Needed: a shield for one front propeller of a classroom quadcopter, 6,000 a year. Datum is the motor shaft's axis, with heights in mm from the shoulder of the motor's pod.

- The propeller is 68 in diameter. Its blades come down to height 12.1 near the hub and 13.5 at the tips.
- Shield at least 130 degrees, centred on the side away from the body.
- Above its shoulder the pod is a ring of four springy fingers, 8.4 high and tapering from 11.0 in diameter at the shoulder to 10.8 at the top, round an 8.5 mm motor that ends at 11.1. Cooling air must enter round the motor from above.
- The fingers have two dimples, 1.6 across and 0.15 deep at height 2.2, square to the arm.
- Below the shoulder the pod is 13 in diameter. An arm runs from it to the body, with an upright rib 2.2 thick that ends 3.9 below the shoulder. Beside the rib the arm's flat top lies 7.6 below the shoulder.
- A level push of 25 N must not bring the shield into the blades.
- It is replaced by hand, without screws, once the propeller is pulled off its shaft.

The push sets the spokes. At the band's top edge it acts 10 mm above their middle and curls them up towards the blades. A solid ABS spoke 3 mm wide and 4.4 mm high rises 250 x 27.6² / (2 x 2,200 x 21.3) = 2.0 mm at the blade tip, where 2.4 mm is free. An upward push is the weak case: 10 N uses that gap.

Two such spokes, 90 degrees apart, run under the blades and climb to a band of 148 degrees. The band's inner radius of 42.2 mm leaves 8.2 mm to the tips. It is 3 mm thick and grooved from below to save mass.

The collar's 10.95 mm seat, tapered like the fingers, draws them onto the motor, and pips click into the dimples. Its 10.2 mm hole leaves 0.85 mm all round the can for air. A lug forks over the rib with 0.2 mm of play and stops rotation. All but the shallow pips, which strip off, draws along the shaft's axis, so a plain two-plate injection mould will do.

The model, in CadQuery:

```python
"""Front guard. The pod's shoulder, from which the brief counts heights, is at z = 24.2 here (POD_TOP); +x points away from the body."""

import cadquery as cq
from math import atan2, cos, radians, sin, sqrt, tan

DRAFT = 0.6  # upright walls, pods and collars lean so that they leave the mould
LEAN = tan(radians(DRAFT))
SIDES = (-1, 1)
RIB_T = 2.2
RIB_TOP = 20.3
POD_D = 13
POD_TOP = 24.2
SLEEVE_D, SLEEVE_TOP = 11, 32.6
CATCH_D, CATCH_Z = 2.2, 26.4  # dimples for the collar's pips
GUARD_R, GUARD_T, GUARD_Z, GUARD_H, GUARD_ARC, BAND_DRAFT = 45.2, 3, 36.8, 5.2, 148, 1
COLLAR_D, COLLAR_TOP, COLLAR_HOLE, COLLAR_R = 12.8, 34.2, 10.2, 0.5
COLLAR_GRIP, PIP_H = 0.05, 0.15
SPOKE_ANGLE, SPOKE_W, SPOKE_H, SPOKE_KNEE, SPOKE_RISE, SPOKE_HEEL = 45, 3, 4.4, 30.5, 37.9, 35.2
SPOKE_FLARE, HEEL_R = 0.7, 1.2
BAND_CORE = (1.1, 4.2)  # width and depth of a groove from below; the spokes are solid, so that a bump doesn't curl them into the blades
LUG_W, LUG_R, LUG_EDGE_R, LUG_BLEND, FORK_GAP = 6, 2, 0.6, 3, RIB_T + 0.2
LUGS = {-1: (COLLAR_TOP, 11.6, 8, 17.2), 1: (27.3, 12.1, 9, 18.8)}


def turned(points, angle=360):
    """Revolves an outline of (radius, height) about the shaft's axis."""
    return cq.Workplane("XZ").polyline(points).close().revolve(angle, (0, 0, 0), (0, 1, 0))


def catch(side):
    """A flat cone across the sleeve: one of the collar's pips."""
    wall = SLEEVE_D / 2 - LEAN * (CATCH_Z - POD_TOP)
    return cq.Workplane(obj=cq.Solid.makeCone(
        CATCH_D / 2 - 0.6, CATCH_D / 2 + 0.6, 0.6,
        cq.Vector(0, side * (wall - PIP_H), CATCH_Z), cq.Vector(0, side, 0)))


def lug(end):
    """Reaches down from the collar and straddles the arm's rib, so that the guard can't turn."""
    top, reach, fork, bottom = LUGS[end]
    seat, gap = RIB_TOP + 0.3, FORK_GAP / 2
    part = (
        cq.Workplane("XY", origin=(-reach / 2, 0, POD_TOP))
        .rect(reach, LUG_W)
        .extrude(top - POD_TOP, taper=DRAFT)
    )
    part = part.faces(">Z").edges("<X").fillet(LUG_R)
    part = part.faces(">Z").edges("<Y or >Y").fillet(LUG_EDGE_R)

    plan = cq.Sketch().rect(reach, LUG_W).vertices("<X").fillet(LUG_EDGE_R + 0.1)
    leg = (
        cq.Workplane(cq.Plane((-reach / 2, 0, POD_TOP), (1, 0, 0), (0, 0, -1)))
        .placeSketch(plan)
        .extrude(POD_TOP - bottom, taper=DRAFT)
    )
    part = part.union(leg)

    # hollow blends between the lug's sides and the collar
    height = top - LUG_EDGE_R - POD_TOP
    y = LUG_W / 2 - 0.1 + LUG_BLEND
    x = -sqrt((COLLAR_D / 2 - 0.1 + LUG_BLEND) ** 2 - y**2)
    blend = cq.Workplane("XY", origin=(0, 0, POD_TOP)).polyline([(0, 0), (x, y), (x, -y)]).close().extrude(height)
    for side in SIDES:
        hollow = cq.Solid.makeCone(LUG_BLEND, LUG_BLEND + LEAN * height, height, cq.Vector(x, side * y, POD_TOP), cq.Vector(0, 0, 1))
        blend = blend.cut(cq.Workplane(obj=hollow))
    part = part.union(blend)

    part = part.cut(
        cq.Workplane("XZ")
        .polyline([(0, bottom), (0, seat), (0.1 - fork, seat), (-fork, bottom)])
        .close()
        .extrude(LUG_W, both=True)
    )
    half = [(gap + 0.4, bottom), (gap + 0.04, bottom + 0.5), (gap, seat + 0.1)]
    part = part.cut(
        cq.Workplane("YZ")
        .polyline(half + [(-y, z) for y, z in half[::-1]])
        .close()
        .extrude(-reach)
    )
    pod = cq.Solid.makeCone(POD_D / 2 + 0.25, POD_D / 2 + 0.1, POD_TOP - bottom, cq.Vector(0, 0, bottom), cq.Vector(0, 0, 1))
    part = part.cut(cq.Workplane(obj=pod))

    # cored from below
    length = reach - 1.3 - COLLAR_D / 2 - 0.05
    core = (
        cq.Workplane("XY", origin=(1.3 - reach + length / 2, 0, seat))
        .rect(length, FORK_GAP - 0.2)
        .extrude(top - 1.8 - seat, taper=DRAFT)
    )
    return part.cut(core)


def spoke():
    """Runs level under the blades, then climbs to the band and ends in a heel under it."""
    under, inner = COLLAR_TOP - SPOKE_H, GUARD_R - GUARD_T
    w, flare = SPOKE_W / 2, SPOKE_FLARE

    def plan(z):
        """The outline at height z; the sides lean in as they rise."""
        inset = LEAN * (z - under)
        root = inset * tan(atan2(1.6, COLLAR_D / 2 + 0.4 - 4.5) / 2)
        heel = inset * tan(atan2(flare, 1) / 2)
        half = [
            (4.5 - root, w + 1.6 - inset),
            (COLLAR_D / 2 + 0.4 - root, w - inset),
            (inner - 0.7 + heel, w - inset),
            (inner + 0.3 + heel, w + flare - inset),
            (GUARD_R - 0.15 - inset, w + flare - inset),
        ]
        points = [(x, -y) for x, y in half] + half[::-1]
        wire = cq.Wire.makePolygon([cq.Vector(x, y, z) for x, y in points], close=True)
        return wire.fillet2D(2 + inset, [v for v in wire.Vertices() if abs(abs(v.Y) - (w - inset)) < 0.01])

    part = (
        cq.Workplane("XZ")
        .polyline([
            (0, under), (SPOKE_KNEE + 0.8, under), (GUARD_R, SPOKE_HEEL), (GUARD_R, SPOKE_RISE),
            (inner + 0.2, SPOKE_RISE), (SPOKE_KNEE, COLLAR_TOP), (0, COLLAR_TOP),
        ])
        .close()
        .extrude(2 * SPOKE_W, both=True)
        .intersect(cq.Workplane(obj=cq.Solid.makeLoft([plan(under), plan(SPOKE_RISE)], True)))
    )

    y, z = w + flare - 0.08, GUARD_Z
    fill = (
        cq.Workplane("YZ", origin=(inner + 0.3, 0, 0))
        .moveTo(y, z)
        .lineTo(y + HEEL_R, z)
        .threePointArc(
            (y + HEEL_R * (1 - cos(radians(45))), z - HEEL_R * (1 - sin(radians(45)))),
            (y, z - HEEL_R),
        )
        .close()
        .extrude(GUARD_T - 0.5)
    )
    return part.union(fill).union(fill.mirror("XZ"))


def groove(start, stop):
    """Follows the middle of the band from one angle to the other, with round ends."""
    middle, (width, depth) = GUARD_R - GUARD_T / 2, BAND_CORE
    low = width / 2
    high = low - tan(radians(BAND_DRAFT)) * depth
    run = turned(
        [(middle - low, GUARD_Z), (middle + low, GUARD_Z), (middle + high, GUARD_Z + depth), (middle - high, GUARD_Z + depth)],
        stop - start,
    )
    tip = (
        cq.Workplane("XZ", origin=(middle, 0, GUARD_Z))
        .polyline([(0, 0), (low, 0), (high, depth), (0, depth)])
        .close()
        .revolve(180, (0, 0, 0), (0, 1, 0))
    )
    return (
        run.rotate((0, 0, 0), (0, 0, 1), start)
        .union(tip.mirror("XZ").rotate((0, 0, 0), (0, 0, 1), start))
        .union(tip.rotate((0, 0, 0), (0, 0, 1), stop))
    )


def guard(end):
    """On the shaft's axis, with the middle of its arc toward +x."""
    inner, lean = GUARD_R - GUARD_T, tan(radians(BAND_DRAFT)) * GUARD_H
    part = turned([(inner, GUARD_Z), (GUARD_R, GUARD_Z), (GUARD_R - lean, GUARD_Z + GUARD_H), (inner + lean, GUARD_Z + GUARD_H)])
    part = part.faces(">Z").edges().fillet(0.4)

    x, y = 2 * GUARD_R * cos(radians(GUARD_ARC / 2)), 2 * GUARD_R * sin(radians(GUARD_ARC / 2))
    part = part.intersect(
        cq.Workplane("XY", origin=(0, 0, GUARD_Z))
        .polyline([(0, 0), (x, -y), (2 * GUARD_R, 0), (x, y)])
        .close()
        .extrude(GUARD_H, taper=DRAFT)
    )

    heel, tip = 5.5, GUARD_ARC / 2 - 2.5  # degrees left solid at the spokes and at the ends
    for start, stop in ((-tip, -SPOKE_ANGLE - heel), (heel - SPOKE_ANGLE, SPOKE_ANGLE - heel), (SPOKE_ANGLE + heel, tip)):
        part = part.cut(groove(start, stop))

    arm = spoke()
    for side in SIDES:
        part = part.union(arm.rotate((0, 0, 0), (0, 0, 1), side * SPOKE_ANGLE))

    collar = turned([(0, POD_TOP), (COLLAR_D / 2, POD_TOP), (COLLAR_D / 2 - LEAN * (COLLAR_TOP - POD_TOP), COLLAR_TOP), (0, COLLAR_TOP)])
    part = part.union(collar.faces(">Z").edges().fillet(COLLAR_R))
    part = part.union(lug(end))

    # the hole that lets the wash in round the motor; under it the seat, which draws the pod's fingers onto the can
    seat, hole = (SLEEVE_D - COLLAR_GRIP) / 2, COLLAR_HOLE / 2
    roof = SLEEVE_TOP + 0.4
    part = part.cut(turned([
        (0, POD_TOP), (seat + 0.2, POD_TOP), (seat - LEAN * 0.6, POD_TOP + 0.6), (seat - LEAN * (roof - POD_TOP), roof), (hole, roof),
        (hole, COLLAR_TOP - 0.2), (hole + 0.2, COLLAR_TOP), (0, COLLAR_TOP),
    ]))
    for side in SIDES:
        part = part.union(catch(side))
    return part


result = guard(-1)
```
